- Carries and drives both rear wheels of a toy car, one shaft for the two.
- Datum: the car's middle; positions along the shaft in mm.
- Plain bearings, 2.12 bore: walls from 21.7 to 23 on both sides, and one from 9 to 10.5.
- Hubs: 1.95 bores, pressed on from both ends, bottoming at ±36.5.
- Gear: 2.22 bore, 7 long, pressed on from the right; its inner end must stop at 13.9. Between 11.9 and 14.9 another wheel comes within 2.9 of the axis.
- Loads: 25 N up at each wheel, at ±32, when a hand leans on the roof, not in running; 18 mN m at the gear when stalled.
- 1,440 rpm, greased, damp at times.
- 200,000 a year.

Bending decides the steel. Each wheel pushes 25 N at 9.65 mm from its bearing, and a 2 mm shaft has a section modulus of 0.785 mm³, so it sees 307 MPa. Soft wire would be at its limit; hardened boron steel has about twice that.

The gear needs a stop and a larger seat than the bearings allow. Cold heading upsets both from plain wire with no chips: a collar 3.2 mm across and 0.8 mm wide that ends at 13.9, and a 2.3 mm seat, 5.5 mm long, with a short cone to lead the gear on. The collar passes well inside the neighbouring wheel, and the seat ends before the outer bearing.

The shaft is 73 mm long, so both hubs bottom on its ends and their distance sets itself. The seat and both ends are knurled to drive their pieces; the ends' knurls stand to 2.1 mm, so the gear's 2.22 bore passes over them. The ends are bevelled by 0.3 mm to enter the bores. Nickel plating keeps off rust.

The model, in CadQuery:

```python
"""Rear axle. Hardened, and knurled under the gear and both hubs. The knurls are drawn plain; those under the hubs stand to 2.1."""

import cadquery as cq

LEAD_IN = 0.3
AXLE_D = 2
AXLE_L = 73  # the hubs bottom on its ends
GEAR_SEAT = (2.3, 5.5)  # the axle gear's own knurl is upset higher than the hubs': diameter, length
AXLE_COLLAR = (3.2, 0.8)  # the gear is pressed home against it
MODULE = 0.5
PINION_TEETH = 9
COMPOUND_TEETH = (27, 10)
AXLE_GEAR_TEETH = 30
GEAR_W = 3
AXLE_GEAR_HUB = 2  # on each side
COMPOUND_Y = MODULE * (COMPOUND_TEETH[1] + AXLE_GEAR_TEETH) / 2
DRIVE_MOTOR_AT = (9, COMPOUND_Y + MODULE * (PINION_TEETH + COMPOUND_TEETH[0]) / 2)
COMPOUND_X = DRIVE_MOTOR_AT[0] + 2.9
AXLE_GEAR_X = COMPOUND_X + GEAR_W + 1


def turned(points):
    """A section (r, z) revolved about z."""
    return cq.Workplane("XZ").polyline(points).close().revolve(360, (0, 0), (0, 1))


def axle_profile():
    """Radius and place along the axle: wire, collar, the gear's seat with its lead-in, wire."""
    r, end, seat, collar = AXLE_D / 2, AXLE_L / 2, GEAR_SEAT[0] / 2, AXLE_COLLAR[0] / 2
    stop = AXLE_GEAR_X - AXLE_GEAR_HUB
    upset = [(r, stop - AXLE_COLLAR[1]), (collar, stop - AXLE_COLLAR[1]), (collar, stop), (seat, stop), (seat, stop + GEAR_SEAT[1]), (r, stop + GEAR_SEAT[1] + 0.5)]
    return [(0, -end), (r - LEAD_IN, -end), (r, LEAD_IN - end), *upset, (r, end - LEAD_IN), (r - LEAD_IN, end), (0, end)]


result = turned(axle_profile())
```
